- The back wall of a locking mailbox, with the opening through which the owner takes out mail up to 241 mm wide.
- Heights are from the lower edge of the side walls.
- Fits between walls 310.7 mm apart, under a roof at 616.6, with sealant along the top. Six 3.2 mm rivets a side, 9.5 mm in from this part's outer face, from height 32 at 104 pitch.
- The floor's top is at 24. Its flange stands behind this part and shares six hinge rivets at height 8, pitch 50.8.
- The door outside is 305 wide and covers heights 30 to 246. It rests on a magnet strip 200 × 12.7 mm, bonded on above the opening.
- A lock bar 250 long is welded inside, its underside at 233. A rain lip is welded outside at 261.
- With someone leaning on the open door, two stays pull the bar with 470 N in all, outward and down.
- Damp, salty air; 1,500 a year.

The opening takes what the door can cover: 276 mm wide, from 36 to 233. The door then laps it by 14.5 mm at each side and 13 at the top, where the magnet sits. The lower edge stands 12 mm above the floor and keeps mail from sliding out.

Galvanised steel of 1.9 mm is enough for a wall stiffened by flanges. Those at the sides and top are 20 mm deep. The bottom has none, because the floor's flange lies there. Whether the sheet around the lock bar takes the 470 N without a set is to be tested.

The panel is 310.1 wide and 615.8 high, leaving 0.3 mm a side for powder and 0.8 under the roof for coat and sealant. It is laser cut and bent. The top flange stops short of the side ones, so the bends don't collide; sealant closes these reliefs. Rivet holes are 3.6 mm, clear of the bend and over two rivet diameters from the flange's edge.

The part in FreeCAD (millimetres):

```python
"""Rear panel."""

import FreeCAD as App
import Part
from FreeCAD import Vector

T10, T14 = 3.4, 1.9  # 10 and 14 gauge
NOTCH = 3  # relief where two flanges meet
CORNER = 2 * T14 + NOTCH  # a flange ends so far short of the next one's outside
COAT = 0.2  # powder on two faces
BOX_W = 317.5
BOX_H = 620
INNER_W = BOX_W - 2 * T10
ROOF_Z = BOX_H - T10
FIT = 0.3
ROOF_FIT = 0.8
PANEL_W, PANEL_TOP, PANEL_FLANGE = INNER_W - 2 * FIT, ROOF_Z - ROOF_FIT, 20
RIVET_D, RIVET_N = 3.2, 6
RIVET_HOLE = RIVET_D + 0.2 + COAT  # all rivets are set after coating
PANEL_RIVET_LOW = 32
PANEL_RIVET_PITCH = 104
FLOOR_RIVET_Z = 8
RIVET_ROW = [i - (RIVET_N - 1) / 2 for i in range(RIVET_N)]
PANEL_RIVET_IN = 9.5
PANEL_RIVET_ZS = [PANEL_RIVET_LOW + i * PANEL_RIVET_PITCH for i in range(RIVET_N)]
HINGE_RIVET_PITCH = 50.8  # the hinge's stock pitch of 2 inches
HINGE_RIVETS = [(i * HINGE_RIVET_PITCH, FLOOR_RIVET_Z) for i in RIVET_ROW]
HATCH_W, HATCH_LOW, HATCH_TOP, WINDOW_R = 276, 36, 233, 6


def fillet_at(shape, radius, middles):
    """Round the straight edges that have their middles at the given points."""
    edges = [
        e
        for e in shape.Edges
        if any(e.CenterOfMass.distanceToPoint(m) < 0.001 for m in middles)
    ]
    return shape.makeFillet(radius, edges)


def channel(width, depth, height, t):
    """A sheet on y = 0 with a leg toward +y at each side."""
    x = width / 2
    outside = fillet_at(
        Part.makeBox(width, depth, height, Vector(-x, 0, 0)),
        2 * t,
        [Vector(-x, 0, height / 2), Vector(x, 0, height / 2)],
    )
    x -= t
    inside = fillet_at(
        Part.makeBox(width - 2 * t, depth, height, Vector(-x, t, 0)),
        t,
        [Vector(-x, t, height / 2), Vector(x, t, height / 2)],
    )
    return outside.cut(inside)


def flange(width, top, depth, t):
    """A bend at the top edge of a sheet that lies on y = 0, with a leg toward +y."""
    outside = fillet_at(
        Part.makeBox(width, depth, depth, Vector(-width / 2, 0, top - depth)),
        2 * t,
        [Vector(0, 0, top)],
    )
    inside = fillet_at(
        Part.makeBox(width, depth, depth, Vector(-width / 2, t, top - depth - t)),
        t,
        [Vector(0, t, top - t)],
    )
    return outside.cut(inside)


window = fillet_at(
    Part.makeBox(HATCH_W, T14, HATCH_TOP - HATCH_LOW, Vector(-HATCH_W / 2, 0, HATCH_LOW)),
    WINDOW_R,
    [Vector(x, T14 / 2, HATCH_TOP) for x in (-HATCH_W / 2, HATCH_W / 2)],
)
rear_hinge_holes = [
    Part.makeCylinder(RIVET_HOLE / 2, T14, Vector(x, 0, z), Vector(0, 1, 0))
    for x, z in HINGE_RIVETS
]
side_holes = [
    Part.makeCylinder(
        RIVET_HOLE / 2, 2 * BOX_W, Vector(-BOX_W, PANEL_RIVET_IN, z), Vector(1, 0, 0)
    )
    for z in PANEL_RIVET_ZS
]

result = (
    channel(PANEL_W, PANEL_FLANGE, PANEL_TOP - CORNER, T14)
    .fuse(flange(PANEL_W - 2 * CORNER, PANEL_TOP, PANEL_FLANGE, T14))
    .removeSplitter()
    .cut([window] + rear_hinge_holes + side_holes)
)
Part.show(result)
```
